Two of these side plates form the first segment of a robot thumb, with a servo 10.8 mm wide between them. Datum: base pivot, x to the tip, y to the back of the thumb, mm. Each plate holds a 2.47 mm pivot pin, free in a 2.5 mm hole, at 0, 0; bushes of 3.53 mm outside, pressed into 3.5 mm holes, at 56, 0 (middle joint) and 50.8, -6.2 (link anchor); and the servo's pressed 3 mm tail pin at 1.05, 6.6. The middle segment carries a 2.47 mm pin, 6.7 from the middle joint. When the thumb is fully open that pin arrives at 52.5, 5.7 and must stop against the plate, with about 700 N per plate if someone leans on the thumb. The servo pulls or pushes 150 N. Between x 10 and 45 a link runs 0.2 mm outside the plate, so nothing may stand out there. That link turns on a 2 mm pin in the thumb's base, which crosses the plate's plane 8.8 from the base pivot and swings from 2, -8.6 (open) to 6.8, -5.6 (fully bent); the plate must clear it. Dry; 2,000 a year.

Everything this plate does lies in one plane, so it is cut flat from 1 mm spring-hard 301. The open stop decides the material: 700 N on a 2.47 mm pin in 1 mm of sheet is 283 MPa, which hard 301 takes without a thicker plate.

The stop is a round cradle of 2.6 mm in the plate's edge. Its centre is set so that the pin lands in it at the open end and leaves it freely as the thumb bends. The outline runs from about 2.7 mm behind the base pivot to about 3 mm past the middle joint, and drops to y -9 to take in the link anchor. Below the base pivot it stays at y -3.2, which clears the outside link's pin by 1.4 mm when the thumb is fully bent.

A window of 21 by 10 mm between the pivots saves about 1.6 g. The laser cuts the outline, and the pivot holes are reamed to size; the tail pin's hole is 2.98 mm for its press fit.

The model, in build123d:

```python
"""Thumb cheek. Open, the thumb rests with the middle segment's pin in a cradle of each cheek, which takes a load on the pad past the servo."""

import cmath
import math
from build123d import *

def polar(radius, angle):
    """A point in the plane of a linkage, as a complex number."""
    return cmath.rect(radius, math.radians(angle))


THUMB_L = 56
MIDDLE_OPEN = 14.5
MIDDLE_ARM, CHEEK_ANCHOR = polar(6.7, 107), complex(50.8, -6.2)
THUMB_TAIL = complex(1.05, 6.6)
SHEET_T = 1
CHEEK = [(-3.2, -3.2, 3), (12, -3.2, 3), (18, -9, 3), (40, -8.8, 0), (54, -8.8, 2.6), (THUMB_L + 5.6, 3.2, 3), (54, 3.2, 0.8), (50.2, 9.4, 1),
         (-1.4, 9.4, 2.6)]  # x, y, radius
CHEEK_CRADLE, CHEEK_WINDOW = 2.6, (20, 41, -4.5, 5.5, 3)
PIN_D = 2.5
PIN_RUN = 0.03
SHAFT_PRESS = 2.98
BUSH_D = 3.5


def angle_of(way):
    return math.degrees(cmath.phase(way))


def xy(point):
    return point.real, point.imag


def outline(corners):
    """The face inside corners (x, y, radius)."""
    with BuildSketch() as sketch:
        with BuildLine():
            Polyline([corner[:2] for corner in corners], close=True)
        make_face()
        for x, y, radius in corners:
            if radius:
                fillet(sketch.vertices().sort_by_distance((x, y, 0))[0], radius)
    return sketch.sketch


def oblong(x0, x1, y0, y1, radius=0):
    return outline([(x0, y0, radius), (x1, y0, radius), (x1, y1, radius), (x0, y1, radius)])


def discs(d, *centres):
    with BuildSketch() as sketch:
        with Locations([c if isinstance(c, tuple) else xy(c) for c in centres]):
            Circle(d / 2)
    return sketch.sketch


arm = MIDDLE_ARM * polar(1, MIDDLE_OPEN)
cradle = THUMB_L + arm + polar((CHEEK_CRADLE - PIN_D + PIN_RUN) / 2, angle_of(arm) - 90)
with BuildPart() as cheek:
    with BuildSketch():
        add(outline(CHEEK))
        add([oblong(*CHEEK_WINDOW), discs(CHEEK_CRADLE, cradle)], mode=Mode.SUBTRACT)
        add(discs(PIN_D, 0j), mode=Mode.SUBTRACT)
        add(discs(BUSH_D, complex(THUMB_L), CHEEK_ANCHOR), mode=Mode.SUBTRACT)
        add(discs(SHAFT_PRESS, THUMB_TAIL), mode=Mode.SUBTRACT)
    extrude(amount=SHEET_T)

result = cheek.part
```
